In a motor's permanent-magnet holding brake, this piece leads 1.4 mWb from a ring magnet, 59.4 to 94 mm across, round a coil to the outer edge of a 95 mm armature that rubs on it. Measured from the magnet's rear face, the armature's face lies at 20.5 mm while the brake holds, and at 20.8 mm when it is released. A non-magnetic ring 57.04 mm across and 4 mm long centres the piece. The coil is 81 mm across and 14.5 mm long, and is potted in with a plug 7.9 mm wide that sticks out radially at the top, past the piece's outside. The housing leaves a 100 mm bore round it, and the motor reaches 110 °C inside. 12,000 a year.

The flux needs a closed iron path with few joints, so floor and wall are one cup. Plain iron powder, pressed and sintered, is soft magnetically and comes out near its final shape. The seat, bore and faces are then turned.

The floor is 4 mm thick and lies flat on the magnet. Its 57 mm bore is a light press fit on the centring ring.

The wall runs from 86 to 95 mm across and matches the armature's edge. Less the slot, its end face is about 1,240 mm², so 1.4 mWb gives 1.1 T, which iron powder carries without saturating.

The 86 mm bore leaves 2.5 mm round the coil for potting, and the cup's 16.5 mm depth leaves 2 mm over it.

A slot 8 mm wide runs from the open face down to the floor. The coil drops in with its plug already attached, and the floor stays whole.

The part in FreeCAD (millimetres):

```python
"""Outer pole."""

import FreeCAD as App
import Part
from FreeCAD import Vector

BRAKE_D = 95
BRAKE_BACK = 8
BRAKE_LEN = 30
SHUNT_D = 57
OUTER_POLE_BORE = 86
OUTER_BACK = 4
BRAKE_MAGNET_T = 1.5
BRAKE_SLOT_W = 8


def section(profile):
    """Half of a round piece's section, through corners (r, z), to revolve about z."""
    points = [Vector(r, 0, z) for r, z in profile]
    return Part.Face(Part.makePolygon(points + points[:1]))


OUTER_POLE_AT = BRAKE_BACK + BRAKE_MAGNET_T
OUTER_POLE_LEN = BRAKE_LEN - OUTER_POLE_AT
OUTER_POLE_SEAT = [(SHUNT_D / 2 + 0.3, 0), (SHUNT_D / 2, 0.3), (SHUNT_D / 2, OUTER_BACK)]

pole = section([
    *OUTER_POLE_SEAT,
    (OUTER_POLE_BORE / 2, OUTER_BACK),
    (OUTER_POLE_BORE / 2, OUTER_POLE_LEN),
    (BRAKE_D / 2, OUTER_POLE_LEN),
    (BRAKE_D / 2, 0),
]).revolve(Vector(0, 0, 0), Vector(0, 0, 1), 360)
slot = Part.makeBox(BRAKE_SLOT_W, BRAKE_D, OUTER_POLE_LEN, Vector(-BRAKE_SLOT_W / 2, 0, OUTER_BACK))
pole = pole.cut(slot).removeSplitter()

result = pole
Part.show(result)
```
